We need the frame of a small tracked robot; everything else bolts to it. The datum is the middle of its top face: x across, y to the rear, z up.

- Two gearmotors lie against inward-facing surfaces at x = ±35.5. Their 5.4 mm shafts pass outward at y = 52.05, z = -21.5. Each has a 4 mm locating pip 11.25 mm forward of the shaft, and two M3 screws 20.3 mm forward, 17.5 mm apart in height.
- Two front axles (M4) sit at y = -52.05, z = -21.5 and must adjust 2 mm along y. Each is clamped by an 11.5 mm shoulder outside, with a pilot 5.8 mm across and 1.6 mm long that must not bottom.
- The tracks start at x = ±41.2. Nothing may hang below z = -37.
- Slotted discs turn under the top at y = 52, x = ±9 to ±12. The buyer hangs sensors there.

The top carries 0.5 kg on M3 screws and needs 120 x 60 mm flat, with a way up for leads. A hand may press 50 N on a front wheel, 30 mm outside the frame. Build rate: 4,000 a year.

Everything mounts on one flat top and four upright faces, so one sheet with four tabs bent down does the job. Laser cutting and bending need no dedicated tool at 4,000 a year.

I choose 2 mm 5052 aluminium. It bends at a 2 mm radius, and it is thicker than the 1.6 mm pilot. The 50 N hand gives 1,500 N mm. Over the 37.8 mm of tab beside a screw hole that averages 60 MPa, a third of yield.

The top is weaker where it is slotted. Beside each front tab an outer slot as long as the rear ones, 33 mm, would leave only 7.2 mm of sheet ahead of it. The hand's lever to the slot is 39.2 mm, which gives 1,960 N mm. If half of that passed ahead of the slot, the strip there would bear 204 MPa, over the yield of 193 MPa. So the two front outer slots are only 15 mm long, from y = -27.3 to y = -42.3. The 25.2 mm left ahead bears 117 MPa even if it takes the whole load.

The tabs are 41 mm long and reach 35 mm below the top, with 6 mm corner radii. Each tab has one relief, 1.4 mm wide.

The shaft's hole is 7 mm, which leaves 0.8 mm all round. The front axles get slots of 10 x 6 mm, so the 5.8 mm pilot slides 2.1 mm either way. The flat is 135 x 67 mm, with 3.2 mm holes, long slots, two of them beside the discs, and a 13.5 mm hole for leads.

The model, in CadQuery:

```python
"""Deck."""

import cadquery as cq

SIDES = (1, -1)
M3_CLEAR = 3.2
AXLE_SPAN = 104.1
AXLE_Y = AXLE_SPAN / 2
MOUNT_Y = 20.3
MOUNT_SPAN = 17.5
GEAR_CENTRES = 11.25
DECK_L, DECK_W, DECK_H, SHEET = 135.0, 75.0, 35.0, 2.0
BEND_R = 2.0  # the tightest bend that the sheet bears
RELIEF_W, RELIEF_DEPTH = 1.4, 1.0  # a relief beside each tab
WAIST_W, DECK_CORNER_R, AXLE_DROP = 72.5, 1.0, 21.5
TAB_START, TAB_END, TAB_R = 25.5, 66.5, 6.0
SLOT_W = 3.6
OUTER_SLOT_X, OUTER_SLOT_Y, OUTER_SLOT_L = 28.3, 43.8, 33.0
FRONT_SLOT_Y, FRONT_SLOT_L = -34.8, 15.0  # the front outer slots are short, so that the sheet ahead of them bears a hand on the wheel
INNER_SLOT_X, INNER_SLOT_Y, INNER_SLOT_L = 13.0, 42.4, 37.4
CABLE_HOLE_Y, CABLE_HOLE_D = 42.7, 13.5
BOARD_HOLES = ((0, 26.5), (0, 7.5), (-28.3, -11.3), (28.3, -11.3), (21.4, -27), (21.4, -54.7), (-21.4, -54.7), (-21.4, -40))
SHAFT_HOLE_D = 7.0  # clears the gearmotor's shaft wherever its pip and screws let it sit
AXLE_SLOT_L, AXLE_SLOT_W = 10.0, 6.0  # in the front tabs the shaft's hole is a slot, which sets the track's sag
PIP_HOLE_D, SPARE_HOLE_D, SPARE_HOLE = 4.2, 2.6, (3.0, 10.5)
TAB_IN, TAB_OUT, FLAT_X = DECK_W / 2 - SHEET, DECK_W / 2, DECK_W / 2 - SHEET - BEND_R
TAB_HOLES = ((AXLE_Y - GEAR_CENTRES, -AXLE_DROP, PIP_HOLE_D), *((AXLE_Y - MOUNT_Y, s * MOUNT_SPAN / 2 - AXLE_DROP, M3_CLEAR) for s in SIDES))
REAR_TAB_HOLES = ((AXLE_Y, -AXLE_DROP, SHAFT_HOLE_D), (AXLE_Y + SPARE_HOLE[0], -AXLE_DROP - SPARE_HOLE[1], SPARE_HOLE_D))


def deck_top():
    """The flat between the bends, with its slots and holes."""
    waist = (
        cq.Workplane("XY")
        .rect(WAIST_W, 2 * (TAB_START - RELIEF_W))
        .extrude(-SHEET)
        .edges("|Z")
        .fillet(DECK_CORNER_R)
    )
    top = (
        cq.Workplane("XY")
        .rect(2 * FLAT_X, DECK_L)
        .extrude(-SHEET)
        .edges("|Z")
        .fillet(DECK_CORNER_R)
        .union(waist)
        .rarray(2 * FLAT_X, 2 * TAB_START - RELIEF_W, 2, 2)
        .slot2D(2 * RELIEF_DEPTH, RELIEF_W)
        .cutBlind(-SHEET)
    )
    for x, y, length in (
        (OUTER_SLOT_X, OUTER_SLOT_Y, OUTER_SLOT_L),
        (OUTER_SLOT_X, FRONT_SLOT_Y, FRONT_SLOT_L),
        (INNER_SLOT_X, INNER_SLOT_Y, INNER_SLOT_L),
    ):
        top = top.pushPoints([(s * x, y) for s in SIDES]).slot2D(length, SLOT_W, 90).cutBlind(-SHEET)
    return (
        top.pushPoints([(0, CABLE_HOLE_Y)])
        .circle(CABLE_HOLE_D / 2)
        .cutBlind(-SHEET)
        .pushPoints(BOARD_HOLES)
        .circle(M3_CLEAR / 2)
        .cutBlind(-SHEET)
    )


drop = SHEET + BEND_R

# One tab with its bend, mirrored to four
tab = (
    cq.Workplane("XZ", origin=(0, TAB_END, 0))
    .moveTo(FLAT_X, 0)
    .radiusArc((TAB_OUT, -drop), drop)
    .lineTo(TAB_OUT, -DECK_H)
    .lineTo(TAB_IN, -DECK_H)
    .lineTo(TAB_IN, -drop)
    .radiusArc((FLAT_X, -SHEET), -BEND_R)
    .close()
    .extrude(TAB_END - TAB_START)
    .edges("|X and <Z")
    .fillet(TAB_R)
)
for y, z, d in TAB_HOLES:
    tab = tab.cut(cq.Workplane("YZ").moveTo(y, z).circle(d / 2).extrude(TAB_OUT))

deck = tab.mirror("XZ", union=True).mirror("YZ", union=True).union(deck_top())

for y, z, d in REAR_TAB_HOLES:
    deck = deck.cut(cq.Workplane("YZ").moveTo(y, z).circle(d / 2).extrude(TAB_OUT, both=True))
deck = deck.cut(
    cq.Workplane("YZ")
    .pushPoints([(-AXLE_Y, -AXLE_DROP)])
    .slot2D(AXLE_SLOT_L, AXLE_SLOT_W)
    .extrude(TAB_OUT, both=True)
)

result = deck
```
